- Job: a complete bench rack in one piece, shipped unassembled and closed once by the user by hand, with no push above 40 N.
- Tubes: 24, upright, all capped. Body 29.3 to 30 mm across, length 115 mm with cap, bottom cone 15 mm long, cap up to 35.5 mm wide.
- Heights, from the bench: tips above 0; rack's top at least 25 mm below the tubes' tops.
- Tubes are dropped in without looking and must find their places.
- Room in the bath: 340 x 130 mm. Packed twenty to a carton: 2 litres each at most.
- Load: 16 N of tubes, also while lifted by both ends at 80 °C.
- An empty rack stands on another without sliding.
- Surroundings: -20 °C to steam at 121 °C, detergent, ethanol, bleach. It must drain, and sink in water.
- Tooling: presses to 400 t, no side actions.
- Quantity: 50,000 a year.

The packed volume and the ban on side actions both point to a flat sheet that folds up. It is injection moulded in PP, which makes living hinges and withstands steam; 20% chalk brings it to 1.04 g/cm³, so it sinks.

Five webs, 0.3 mm at their thinnest, join six panels. Mitred shoulders stop the folds. Eight split pins lock the frame. Their prongs are 0.8 mm thick and root behind the shoulders, 4.8 mm from the barbs, so a 0.4 mm catch strains them by 2.1% with the pin centred.

Three rows of eight fit the bay, at 36 x 37 mm so that the caps clear. Two decks of 30.8 mm openings, 37 mm apart, steer each tip to a 16 mm seat in the base. Feet 8 mm high keep even a sharp tip 3.7 mm off the bench, and nest in the corner openings of the rack below. Ribs 5 mm deep stiffen the top deck, by whose ends the rack is lifted.

The model, in build123d:

```python
"""Rack, flat as moulded.

The sheet lies in XY with its outer face up, so the base is upside down: its feet point to +z and meet the bench
at z = 8.5. z = 0 is the middle of the hinge webs and the parting plane. From left to right: legs with tabs B,
top deck, tall wall with holes A, base, short wall, centre deck with holes B and tabs A. In use every hinge is
folded 90 degrees toward the inner face.
"""

import math
from build123d import *

WALL = 3
EDGE = 0.5  # chamfer round the outer face, which is also the tubes' lead-in
OUTER, INNER = EDGE, EDGE - WALL
DRAFT = 1.5
DECK_SPAN, TALL, SHORT = 112, 76, 39
LEG = TALL - SHORT - OUTER  # the legs land on the centre deck
TOP_X, CENTRE_X = -(DECK_SPAN + TALL), DECK_SPAN + SHORT
TALL_X, SHORT_X = TOP_X / 2, CENTRE_X / 2
HINGES = {"legs": TOP_X - DECK_SPAN / 2, "top deck": TOP_X + DECK_SPAN / 2, "tall wall": -DECK_SPAN / 2,
          "short wall": DECK_SPAN / 2, "centre deck": CENTRE_X - DECK_SPAN / 2}
LEG_TIP = HINGES["legs"] - LEG
DECK_W, DECK_L, DECK_R, KEY_R = 109, 300, 12, 7  # the tighter corner marks the first place on all three decks
CORNERS = [(-1, 1), (1, 1), (1, -1), (-1, -1)]
COLUMNS, ROWS, PITCH_X, PITCH_Y = 3, 8, 36, 37  # standard pitch for the 50 ml conical tube: its caps of 35.5 clear each other
CELL, CELL_R = 30.8, 2.5  # standard hole for the 50 ml conical tube of 29.3
GUSSET_R, BRACE_R, SNAP_R = 7, 8, CELL / 2  # cell corners; the larger two make room for the snaps
SEAT, SEAT_R = 16, 2.5  # takes the cone of the 50 ml tube
DRAIN, DRAIN_R, FIELD_W, FIELD_L = 24.5, 3.5, 102, 291
BASE_T = 4
BASE_INNER = OUTER - BASE_T
RIB_T, RIB_H = 1.8, 5  # ribs under the top deck, by whose ends the full rack is carried
FOOT_H, FOOT_WALL, FOOT_ARC = 8, 2.4, 90
FOOT_PLAY, FOOT_DRAFT, FOOT_R = 0.3, 3, 0.7  # the feet nest in the corner cells of a rack below
STUD_D, STUD_X, STUD_Y = 4, 7.5, 63
STUD_H = FOOT_H - 0.3  # two studs prop the middle of the loaded base; the empty rack stands on its four feet
POSTS, POST_W, POST_PITCH = 4, 16, 69
WALL_L = (POSTS - 1) * POST_PITCH + POST_W
POST_YS = [(k - (POSTS - 1) / 2) * POST_PITCH for k in range(POSTS)]
RAIL, WINDOW_R, ROOT_R = 8.5, 2.5, 1
WEB, LAND, GROOVE_R = 0.3, 1.5, 0.5
RECESS, GROOVE_L = 5, WALL_L + 3
FOLD = 90  # the mitres meet here and limit the frame's lean
LEG_FOLD = 95  # the legs go further, to steer tabs B into their holes
TAB_T, PRONG_T, SLIT = -INNER, 0.8, 1.6
RELIEF = 1  # slot beside each prong
PRONG_L, CATCH, CREST = 4.8, 0.4, 0.2  # the prongs root behind their shoulders, and bend with 2% of strain
RAKE = 15  # the barbs are hooked back and bear on their tips, so that a pull doesn't cam the warm prongs shut
HEAD, TIP_W, TIP_T = 1.5, 2.6, 0.9  # the head is pointed both ways, to find its hole
TAB_L, NECK = PRONG_L + HEAD, SLIT + 2 * PRONG_T
NOOK = NECK + 2 * RELIEF
HOLE_W, HOLE_L = TAB_T + 0.5, NECK + 0.2
END_PLAY = 0.2  # the barbs click out this far behind the panel
SNAP_DRAFT, SHUT_OFF = 1, 3
POCKET, POCKET_H = 6, HEAD + END_PLAY  # sinks the head of tab A flush with the tall wall
PAD_W, PAD_H = 9, 0.5  # seat for the centre deck behind each hole A
NOTCH_X, NOTCH_L = CENTRE_X + DECK_SPAN / 2 + INNER - PAD_H, POST_W + 2
A_X = HINGES["tall wall"] - SHORT + TAB_T / 2
B_OFFSET = 4.5  # from the hinge to holes B
SHOE_W, SHOE_T, SHOE_L = 9, 3.5, 12  # shoe and rib that carry each tab B
TABS_A = [Location((NOTCH_X + PAD_H + WALL - TAB_L, y)) for y in POST_YS]
TABS_B = [Location((LEG_TIP - WALL - END_PLAY + PRONG_L, y, TAB_T / 2 - B_OFFSET), 180) for y in POST_YS]
HOLES_A = [Location((A_X, y, INNER - PAD_H), (180, 0, 0)) for y in POST_YS]  # entered from the inner face
HOLES_B = [Location((HINGES["centre deck"] + B_OFFSET, y, OUTER)) for y in POST_YS]  # entered from the outer face
DOWN, RIGHT = (Align.CENTER, Align.CENTER, Align.MAX), (Align.MIN, Align.CENTER)


def rounded(width, length, radii):
    """A rectangle with a radius for each corner, keyed by the corner's signs."""
    with BuildSketch() as shape:
        Rectangle(width, length)
        for (sx, sy), radius in radii.items():
            fillet(shape.vertices().sort_by_distance((sx * width / 2, sy * length / 2))[0], radius)
    return shape.sketch


def cells(gussets):
    """The tube holes. gussets: {(column, row, corner): radius}, counted from the left and from the top."""
    ends = {(0 if sx < 0 else COLUMNS - 1, 0 if sy > 0 else ROWS - 1, (sx, sy)): GUSSET_R for sx, sy in CORNERS}
    with BuildSketch() as grid:
        for column in range(COLUMNS):
            for row in range(ROWS):
                radii = {corner: (ends | gussets).get((column, row, corner), CELL_R) for corner in CORNERS}
                with Locations(((column - (COLUMNS - 1) / 2) * PITCH_X, ((ROWS - 1) / 2 - row) * PITCH_Y)):
                    add(rounded(CELL, CELL, radii))
    return grid.sketch


def lattice():
    """A seat under each tube, and drains between the seats."""
    with BuildSketch() as holes:
        with GridLocations(PITCH_X, PITCH_Y, COLUMNS + 1, ROWS + 1):
            Rectangle(DRAIN, DRAIN, rotation=45)
        Rectangle(FIELD_W, FIELD_L, mode=Mode.INTERSECT)
        add(holes.faces().sort_by(SortBy.AREA)[:4], mode=Mode.SUBTRACT)  # the corners stay solid for the feet
        fillet(holes.vertices(), DRAIN_R)
        with GridLocations(PITCH_X, PITCH_Y, COLUMNS, ROWS):
            RectangleRounded(SEAT, SEAT, SEAT_R, rotation=45)
    return holes.sketch


def outline():
    """The six panels with their openings."""
    numbered = {(0, row, (-1, 1)): GUSSET_R for row in range(ROWS)}  # lands for the row numbers
    braced = {}  # gussets beside holes B and tabs A, alike in both halves of the centre deck
    for column, row, sx, sy, radius in [(0, 0, -1, -1, GUSSET_R), (0, 1, -1, 1, SNAP_R), (2, 1, 1, 1, SNAP_R),
                                        (0, 2, -1, -1, GUSSET_R), (0, 3, -1, 1, BRACE_R), (2, 3, 1, 1, BRACE_R)]:
        braced[column, row, (sx, sy)] = braced[column, ROWS - 1 - row, (sx, -sy)] = radius
    with BuildSketch() as sheet:
        # Walls and decks, blended where the hinges end so that they don't tear
        with Locations((LEG_TIP, 0)):
            Rectangle(CENTRE_X - LEG_TIP, WALL_L, align=RIGHT)
        for x, key_side in (TOP_X, -1), (0, 1), (CENTRE_X, -1):
            with Locations((x, 0)):
                add(rounded(DECK_W, DECK_L, dict.fromkeys(CORNERS, DECK_R) | {(key_side, 1): KEY_R}))
        fillet([v for v in sheet.vertices() if math.isclose(abs(v.Y), WALL_L / 2) and v.X > LEG_TIP + 1], ROOT_R)
        # Grids and lattice
        for x, holes in (TOP_X, cells(numbered)), (0, lattice()), (CENTRE_X, cells(braced)):
            with Locations((x, 0)):
                add(holes, mode=Mode.SUBTRACT)
        # Gaps between the legs, windows, and notches for the tall wall's posts
        for x, span in (LEG_TIP, 2 * LEG), (TALL_X, TALL), (SHORT_X, SHORT):
            with Locations((x, 0)), GridLocations(0, POST_PITCH, 1, POSTS - 1):
                RectangleRounded(span - 2 * RAIL, POST_PITCH - POST_W, WINDOW_R, mode=Mode.SUBTRACT)
        with Locations([(NOTCH_X, y) for y in POST_YS]):
            RectangleRounded(NOTCH_L, NOTCH_L, EDGE, align=RIGHT, mode=Mode.SUBTRACT)
    return sheet.sketch


def drafted(sketch, height, angle):
    """A sketch drawn up or down from the parting plane, its sides leaning in."""
    with BuildPart() as slab:
        extrude(sketch, height, dir=(0, 0, 1))
        draft(slab.faces().filter_by(Plane.XY, reverse=True), Plane.XY if height > 0 else -Plane.XY, angle)
    return slab.part


def block(length, width, height, angle, radius=0):
    """A drafted rectangle that runs along +x from the origin."""
    with BuildSketch() as plan:
        Rectangle(length, width, align=RIGHT)
        if radius:
            fillet(plan.vertices(), radius)
    return drafted(plan.sketch, height, angle)


def hinge_grooves(fold):
    """A shallow recess in the outer face and a mitre in the inner one leave the web between them."""
    slope = math.tan(math.radians(fold / 2))
    recess = [(RECESS / 2, OUTER), (RECESS / 2 - OUTER + WEB / 2, WEB / 2)]
    mitre = [(LAND / 2, -WEB / 2), (LAND / 2, -LAND / 2 / slope), (-BASE_INNER * slope, BASE_INNER)]
    with BuildPart() as grooves:
        with BuildSketch(Plane.XZ) as section:
            for flank in recess, mitre:
                Polygon(*[(-x, z) for x, z in flank], *flank[::-1], align=None)
            fillet(section.vertices().sort_by_distance((0, 0, 0))[:2], GROOVE_R)
        extrude(amount=GROOVE_L / 2, both=True)
    return grooves.part


def ribs():
    """A rib under each bar of the top deck but the two along its hinges."""
    length = ROWS * PITCH_Y - RIB_T
    with BuildSketch() as grid:
        with GridLocations(PITCH_X, 0, COLUMNS - 1, 1):
            Rectangle(RIB_T, length)
        with GridLocations(0, PITCH_Y, 1, ROWS - 1):
            Rectangle((COLUMNS - 1) * PITCH_X + CELL, RIB_T)
        with GridLocations(0, length, 1, 2):
            Rectangle(DECK_W - 2 * DECK_R, RIB_T)
        fillet(grid.vertices(), RIB_T / 3)
    return drafted(grid.sketch, -RIB_H, SNAP_DRAFT)


def tab_side():
    """A tab seen from its side: both flat faces slope to the tip."""
    bevel = (TAB_T - TIP_T) / 2
    with BuildPart() as wedge:
        with BuildSketch(Plane.XZ):
            Polygon((0, -TAB_T), (PRONG_L + CREST, -TAB_T), (TAB_L, bevel - TAB_T), (TAB_L, -bevel), (PRONG_L + CREST, 0), (0, 0), align=None)
        extrude(amount=NOOK, both=True)
    return wedge.part


def tab():
    """A split pin along +x from its root, below z = 0: two prongs with hooked barbs."""
    barb = HOLE_L / 2 + CATCH
    hook = (barb - NECK / 2) * math.tan(math.radians(RAKE))
    with BuildSketch() as plan:
        Polygon((RELIEF, SLIT / 2), (TAB_L, SLIT / 2), (TAB_L, TIP_W / 2), (PRONG_L + CREST, barb),
                (PRONG_L, barb), (PRONG_L + hook, NECK / 2), (RELIEF, NECK / 2), align=None)
    with BuildPart() as pin:
        add(drafted(plan.sketch, -TAB_T, SNAP_DRAFT))
        add(tab_side(), mode=Mode.INTERSECT)
        mirror(about=Plane.XZ)
    return pin.part


def nook(height):
    """What frees a tab's prongs from their panel: a window over them, the slit, and a relief at each side."""
    with BuildPart() as room:
        add(block(PRONG_L, NOOK, height, -SHUT_OFF))
        for y, width in (0, SLIT), ((NECK + RELIEF) / 2, RELIEF), (-(NECK + RELIEF) / 2, RELIEF):
            with BuildSketch(mode=Mode.PRIVATE) as slot, Locations((0, y)):
                SlotOverall(PRONG_L, width, align=RIGHT)
            add(drafted(slot.sketch, -TAB_T, -SNAP_DRAFT))
    return room.part


def snap_hole(depth, across):
    """A tab's hole, down from its mouth, with a lead-in for the barbs and, where there is room, one across them."""
    slope = math.tan(math.radians(SNAP_DRAFT))
    with BuildPart() as hole:
        for plane, size, lead, mode in (Plane.YZ, HOLE_L, EDGE, Mode.ADD), (Plane.XZ, HOLE_W, across, Mode.INTERSECT):
            side = [(size / 2 + depth * slope + lead, 0), (size / 2 + (depth - EDGE) * slope, -EDGE), (size / 2, -depth)]
            with BuildSketch(plane):
                Polygon(*[(-u, z) for u, z in side], *side[::-1], align=None)
            extrude(amount=POCKET, both=True, mode=mode)
    return hole.part


def pocket():
    """The sinking before a hole A, about the hole's axis."""
    return Pos(-POCKET / 2, 0, OUTER - POCKET_H) * block(POCKET, POCKET, POCKET_H, -SHUT_OFF, ROOT_R)


def shoe():
    """The block behind a leg's tip, with its rib. Its end face is the shoulder of tab B."""
    low = -B_OFFSET - TAB_T / 2
    with BuildPart() as carrier:
        with BuildSketch(Plane.XZ):
            Polygon((SHOE_T / 2, low), (SHOE_T, low), (SHOE_L, INNER), (SHOE_T / 2, INNER), align=None)
        extrude(amount=RIB_T / 2, both=True)
        draft(carrier.faces().filter_by(Axis.Y), -Plane.XY.offset(INNER), SNAP_DRAFT)
        add(block(SHOE_T, SHOE_W, low, DRAFT))
    return carrier.part


def foot():
    """A curved rib that follows the corner of a corner cell."""
    with BuildPart() as rib:
        with BuildSketch():
            with BuildLine():
                middle = CenterArc((0, 0), GUSSET_R - FOOT_PLAY - FOOT_WALL / 2, -FOOT_ARC / 2, FOOT_ARC)
            SlotArc(middle, FOOT_WALL)
        extrude(amount=FOOT_H, taper=FOOT_DRAFT)
    return rib.part


panels = outline()
with BuildPart() as rack:
    add([drafted(panels, BASE_INNER, DRAFT), drafted(panels, OUTER, 45)])
    # Only the base keeps the full thickness; the top deck is ribbed instead
    with Locations([(side * (DECK_SPAN + DECK_L) / 2, 0, INNER) for side in (-1, 1)]):
        Box(DECK_L, 2 * DECK_L, BASE_T, align=DOWN, mode=Mode.SUBTRACT)
    add(Pos(TOP_X, 0, INNER) * ribs())
    # Hinges
    add([Pos(x, 0) * hinge_grooves(LEG_FOLD if name == "legs" else FOLD) for name, x in HINGES.items()], mode=Mode.SUBTRACT)
    # Holes A, each with a pad behind it and a pocket before it, and holes B
    with Locations([(A_X, y) for y in POST_YS]):
        add(Pos(-PAD_W / 2, 0, INNER) * block(PAD_W, PAD_W, -PAD_H, SHUT_OFF, ROOT_R))
        add(pocket(), mode=Mode.SUBTRACT)
    with Locations(HOLES_A):
        add(snap_hole(PAD_H + WALL - POCKET_H, EDGE), mode=Mode.SUBTRACT)
    with Locations(HOLES_B):
        add(snap_hole(WALL, 0), mode=Mode.SUBTRACT)
    # Tabs A and B
    with Locations([(LEG_TIP, y) for y in POST_YS]):
        add(shoe())
    for places in TABS_A, TABS_B:
        with Locations(places):
            add(nook(OUTER - places[0].position.Z), mode=Mode.SUBTRACT)
            add(tab())
    # Feet and studs
    x, y = ((COLUMNS - 1) * PITCH_X + CELL) / 2 - GUSSET_R, ((ROWS - 1) * PITCH_Y + CELL) / 2 - GUSSET_R
    with Locations([Location((sx * x, sy * y, OUTER), math.degrees(math.atan2(sy, sx))) for sx, sy in CORNERS]):
        add(foot())
    fillet(rack.edges(Select.LAST).filter_by_position(Axis.Z, OUTER - 0.01, OUTER + 0.01), FOOT_R)
    with BuildSketch(Plane.XY.offset(OUTER)), Locations((-STUD_X, STUD_Y), (STUD_X, -STUD_Y)):
        Circle(STUD_D / 2)
    extrude(amount=STUD_H, taper=FOOT_DRAFT)

result = rack.part
```
